This part is the upright between an indexing drive and the beam that it swings, with a 10 kg load at each end of the beam. It joins two flanges whose facing sides are 196 mm apart. Each flange has a centring spigot 67.6 mm in diameter and 3 mm high. Cables pass up the middle through the flanges' 36 mm bores. Partly round its foot lies a sensor plate whose inner edge has a radius of 43 mm.

The drive can turn it with 160 N m. The tilting load to design for is one loaded end with the other empty, 50 N m, plus an operator who leans on the work with 200 N at 795 mm from the axis. Sixty are needed a year.

The tilting moment is 50 + 200 × 0.795 = 209 N m, and the cables rule out a solid bar. A round tube suits both and can be sawn straight from stock.

I choose 76 mm outside and a 4 mm wall. The 68 mm bore drops over the spigots with 0.4 mm to spare, so they centre it for welding. This takes cold-drawn precision tube, ordered with its bore within 0.35 mm of 68: ordinary structural tube can come out 1 mm too tight for the spigots, and may have a weld seam inside. Outside, 5 mm remains to the sensor plate, which leaves room for the weld.

The section modulus is 15,500 mm³, so bending gives 209,000 / 15,500 = 13.5 MPa and the drive's torque adds 5 MPa in shear. Stiffness matters more. The top tilts by 209,000 × 196 / (210,000 × 588,000) = 0.0003 rad, about 0.3 mm at the work's edge. S235, or E235 as precision tube is graded, welds readily to the flanges. The ends are square, and nothing else is cut.

The part in build123d (millimetres):

```python
"""Column tube."""

from build123d import *

BIG_WALL = 4
SWING_Z = 655
COLUMN_T = 12
TURRET_Z = 435
COLUMN_TUBE = 76
COLUMN_L = SWING_Z - TURRET_Z - 2 * COLUMN_T
X, Y, Z = Vector(1, 0, 0), Vector(0, 1, 0), Vector(0, 0, 1)
LOW = (Align.CENTER, Align.CENTER, Align.MIN)
CUT = Mode.SUBTRACT


def place(origin, z=Z, x=None):
    """A place whose own z and x point the given ways."""
    return Location(Plane(origin, x_dir=x or (Y if abs(Vector(z).X) > 0.9 else X), z_dir=z))


def rod(points, way, d, length, mode=Mode.ADD):
    with Locations(*[place(p, way) for p in points]):
        Cylinder(d / 2, length, align=LOW, mode=mode)


def disc(d, z0, z1, mode=Mode.ADD):
    rod([(0, 0, z0)], Z, d, z1 - z0, mode)


with BuildPart() as column:
    disc(COLUMN_TUBE, 0, COLUMN_L)
    disc(COLUMN_TUBE - 2 * BIG_WALL, 0, COLUMN_L, CUT)

result = column.part
```
